The upper platen of a press hangs on a pivot at each end. When the press closes, each pivot pulls hard on the platen's 30 thick end plate, which needs backing up from inside.

Positions from the pivot axis, platen level:
- Two frame tubes, 250 high, run past at both sides; their inner faces are 225 away. They stand on the platen's plate, whose back lies 70 below the axis.
- An 80 pin passes through end plate and backing into the pivot. Its flange has three M8 screws on a 106 circle.
- The pivot is bolted on with M16 on a 220 circle, at 30° steps, as far as there is room above the platen's plate.
- Load: 208 kN on the pin, and 27 kN m, as the force acts 130 outside the end plate.
- 20 a year.

A 30 mm end plate alone would have to take 27 kN m across its own thickness. The cure is a thick plate that reaches from tube to tube, so that the moment goes into the tubes.

I flame-cut it from 50 mm S355, 450 wide to fill the gap, and weld it to both tubes and to the platen's plate. With the end plate it gives the pin 80 mm of bearing length: 208 kN / (80 x 80) = 33 MPa.

It is 225 high, from the platen's plate to 155 above the axis, a little below the tubes' upper faces, which leaves a ledge for the weld.

Nine of the circle's twelve M16 places fit. The lowest three would fall into the platen's plate, and the outermost of the nine keep 6 mm of metal to the lower edge. Their screws' heads, on the inside, end only 3 mm above the platen's plate, so the weld along that plate leaves out the middle 250 mm. The 80 bore takes the pin, and three M8 threads hold its flange. The pin has only 0.2 mm of play, so the bore is finished after welding, through this plate and the end plate in one setting.

The part in FreeCAD (millimetres):

```python
"""Upper doubler. Leads the pivot's moment into the tubes. Drawn flat: x runs from tube to tube, y up from the platen's face, so that the pivot axis lies at y = 150."""

import math
import FreeCAD as App
import Part
from FreeCAD import Vector

PIVOT_DEPTH = 150  # from a platen's face to its pivot
MAIN_TUBE = (150, 250, 16, 24)
PILOT_D = 80
CENTRE_PIN_R = 53
FACE_T = 20
TABLE_T = 60
PLATEN_T = FACE_T + TABLE_T
UPPER_TUBE_Y = 300
DOUBLER_T = 50
BACK_T = 25
BACK_Z = 280
CLEAR = {3: 3.4, 5: 5.5, 6: 6.6, 8: 9, 10: 11, 12: 13.5, 16: 17.5, 20: 22}
DOWN = Vector(0, 0, -1)


def polar(radius, angle):
    return radius * math.cos(math.radians(angle)), radius * math.sin(math.radians(angle))


def circle_of(radius, angles, centre=(0, 0)):
    return [(centre[0] + polar(radius, a)[0], centre[1] + polar(radius, a)[1]) for a in angles]


def drill(part, table, thickness):
    """Cuts a table of through holes, each row its points and diameter, into the part."""
    holes = [
        Part.makeCylinder(d / 2, thickness + 2, Vector(x, y, thickness + 1), DOWN)
        for points, d in table
        for x, y in points
    ]
    return part.cut(holes)


PIVOT = (0, PIVOT_DEPTH)
SLEW_OUTPUT = circle_of(110, range(-30, 211, 30), PIVOT)
CENTRE_PIN_SCREWS = circle_of(CENTRE_PIN_R, (90, 210, 330), PIVOT)

BAY = UPPER_TUBE_Y - MAIN_TUBE[0] / 2
UPPER_DOUBLER_HOLES = [
    (SLEW_OUTPUT, CLEAR[16]),
    ([PIVOT], PILOT_D),
    (CENTRE_PIN_SCREWS, 8),  # M8, tapped through
]

plate = Part.makeBox(2 * BAY, BACK_Z + BACK_T - PLATEN_T, DOUBLER_T, Vector(-BAY, PLATEN_T, 0))

result = drill(plate, UPPER_DOUBLER_HOLES, DOUBLER_T)
Part.show(result)
```
